- First gear of an aiming drive on a robot's water cannon, fixed to the motor's shaft.
- Datum: the motor's mounting face, z = 0.
- Shaft: 12 mm, ends at z 27.5, with a 4 x 4 x 16 mm key from z 9.5.
- Mating gear: module 1.5, 48 teeth, 20 degree pressure angle, z 8.5 to 18.5, on a parallel axis 60 mm away.
- Room: a round pocket 60 mm across. Screw heads reach up to z 7.75, and a lid closes the pocket at z 29.
- Torque: up to 2.5 N m, in both directions, at 150 or 360 rpm.
- It must not creep along the shaft.
- Runs in grease. 200 a year.

Module 1.5 and a 60 mm centre distance leave 80 teeth for the pair, so this gear has 32. Its tip circle is 51 mm, which clears the pocket by 4.5 mm.

The teeth are 10 mm wide. At 2.5 N m they carry 2.5 / 0.024 = 104 N, about 20 MPa at the root. Strength is no issue; I harden the 42CrMo4 to 50 HRC for wear under constant reversing. The teeth are hobbed 0.12 mm thin for backlash, and the bore is ground after hardening.

The gear starts at z 8.5, just above the screw heads. A 24 mm hub lengthens it to 19 mm, level with the shaft's end, so it covers the whole key and stays 1.5 mm below the lid.

In the hub, a quarter turn from the keyway, an M4 hole takes a set screw that stops it from creeping. Phosphate holds the grease.

CAD program (build123d, mm):

```python
"""Motor pinion. Here z = 0 is the gear's toothed end, which sits 8.5 mm above the motor's mounting face."""

import math
from collections import namedtuple
from build123d import *

PITCH = {3: 0.5, 4: 0.7, 5: 0.8, 6: 1, 8: 1.25, 10: 1.5, 12: 1.75, 14: 1.5, 16: 1.5, 20: 1.5}
SPUR_M = 1.5
PINION_TEETH = 32
SPUR_FACE = 10
SPUR_L = 19
SPUR_Z = 8.5
SPUR_BACKLASH = 0.12
RIGHT = (0, -1, 0)
FOOTED = (Align.CENTER, Align.CENTER, Align.MIN)


def polar(r, angle, at=(0, 0)):
    return at[0] + r * math.cos(math.radians(angle)), at[1] + r * math.sin(math.radians(angle))


def tan(angle):
    return math.tan(math.radians(angle))


Bore = namedtuple("Bore", "at along d depth kind")  # kind: clear, ream, tap (through), blind (tapped), dowel (blind, reamed), spot (flat seat), sink (countersunk)


def bores(points, level, along, d, depth, kind="clear"):
    """Holes that enter the plane at this level, square to it."""
    axis = [abs(v) for v in along].index(1)
    return [Bore((*p[:axis], level, *p[axis:]), along, d, depth, kind) for p in points]


def frame(at, z, x=None):
    return Location(Plane(origin=at, x_dir=x, z_dir=z))


def outline(points, plane=Plane.XY):
    """A closed face through (x, y) corners; a third number rounds the corner, or chamfers it if negative."""
    edges, ends = [], []
    for before, here, after in zip(points[-1:] + points[:-1], points, points[1:] + points[:1]):
        p, size = Vector(*here[:2]), here[2] if len(here) > 2 else 0
        a, b = (Vector(*before[:2]) - p).normalized(), (Vector(*after[:2]) - p).normalized()
        angle = math.radians(a.get_angle(b)) / 2
        back = size / math.tan(angle) if size > 0 else -size
        ends.append((p + a * back, p + b * back))
        if size > 0:
            edges.append(Edge.make_three_point_arc(p + a * back, p + (a + b).normalized() * (size / math.sin(angle) - size), p + b * back))
        elif size < 0:
            edges.append(Edge.make_line(*ends[-1]))
    edges += [Edge.make_line(a[1], b[0]) for a, b in zip(ends, ends[1:] + ends[:1]) if (a[1] - b[0]).length > 1e-6]
    face = Face(Wire.combine(edges, tol=1e-5)[0])
    return plane * (face if face.normal_at().Z > 0 else -face)


def half(profile):
    """Half the section of a round piece, as (radius, z)."""
    return outline(profile, Plane.XZ)


def block(x, y, z, mode=Mode.ADD):
    with Locations((sum(x) / 2, sum(y) / 2, sum(z) / 2)):
        Box(abs(x[1] - x[0]), abs(y[1] - y[0]), abs(z[1] - z[0]), mode=mode)


def core_depth(hole):
    return hole.depth + 2 * PITCH[hole.d]


def drill(holes):
    tools = []
    for h in holes:
        r = h.d / 2
        wall = [(r, 0), (r, h.depth), (0, h.depth)]
        if h.kind == "blind":
            core = r - PITCH[h.d] / 2
            wall[2:] = [(core, h.depth), (core, core_depth(h)), (0, core_depth(h) + core * tan(31))]
        if h.kind == "dowel":
            wall[2:] = [(r - 0.15, h.depth), (r - 0.15, h.depth + 0.5), (0, h.depth + 0.5 + (r - 0.15) * tan(31))]
        if h.kind == "sink":
            wall[:1] = [(2.1 * r, 0), (r, 1.1 * r)]
        tools.append(frame(h.at, h.along) * Solid.revolve(half([(0, 0), *wall]), 360, Axis.Z))
    if tools:
        add(tools, mode=Mode.SUBTRACT)


KEY_RISE = {4: 1.8, 6: 2.8, 8: 3.3}


def gear_face(module, teeth, backlash):
    """Involute teeth of 20 degrees, one of them on +x."""
    pitch_r = module * teeth / 2
    base, tip, root = pitch_r * math.cos(math.radians(20)), pitch_r + module, pitch_r - 1.25 * module
    involute = lambda r: math.degrees(math.sqrt((r / base) ** 2 - 1) - math.acos(base / r))
    start = max(base, root)
    flank = [(r, math.degrees((math.pi * module / 2 - backlash) / 2 / pitch_r) + involute(pitch_r) - involute(r)) for r in (start + (tip - start) * k / 4 for k in range(5))]
    edges, foot, land = [], flank[0][1], flank[-1][1]
    for at in (360 * k / teeth for k in range(teeth)):
        for s in (-1, 1):
            edges.append(Edge.make_spline([Vector(*polar(r, at + s * a)) for r, a in flank]))
            edges += [Edge.make_line(polar(root, at + s * foot), polar(start, at + s * foot))] if start > root else []
        edges.append(Edge.make_three_point_arc(polar(tip, at - land), polar(tip, at), polar(tip, at + land)))
        edges.append(Edge.make_three_point_arc(polar(root, at + foot), polar(root, at + 180 / teeth), polar(root, at + 360 / teeth - foot)))
    face = Face(Wire.combine(edges, tol=1e-5)[0])
    return face if face.normal_at().Z > 0 else -face


PIN_Z = SPUR_Z + (SPUR_FACE + SPUR_L) / 2


def spur_blank(teeth):
    tip = SPUR_M * (teeth / 2 + 1)
    return [(6, 0, -0.4), (tip, 0), (tip, SPUR_FACE), (12, SPUR_FACE), (12, SPUR_L, -0.5), (6, SPUR_L, -0.4)]


SPUR_HOLES = bores([(0, PIN_Z - SPUR_Z)], 12, RIGHT, 4, 8, "tap")
teeth = PINION_TEETH

with BuildPart() as gear:
    extrude(gear_face(SPUR_M, teeth, SPUR_BACKLASH), amount=SPUR_FACE)
    Cylinder(9, SPUR_FACE, align=FOOTED, mode=Mode.SUBTRACT)
    revolve(half([(6, 0, -0.4), (12, 0), *spur_blank(teeth)[-2:]]), Axis.Z)
    block((0, 6 + KEY_RISE[4]), (-2, 2), (0, SPUR_L), Mode.SUBTRACT)
    drill(SPUR_HOLES)

result = gear.part
```
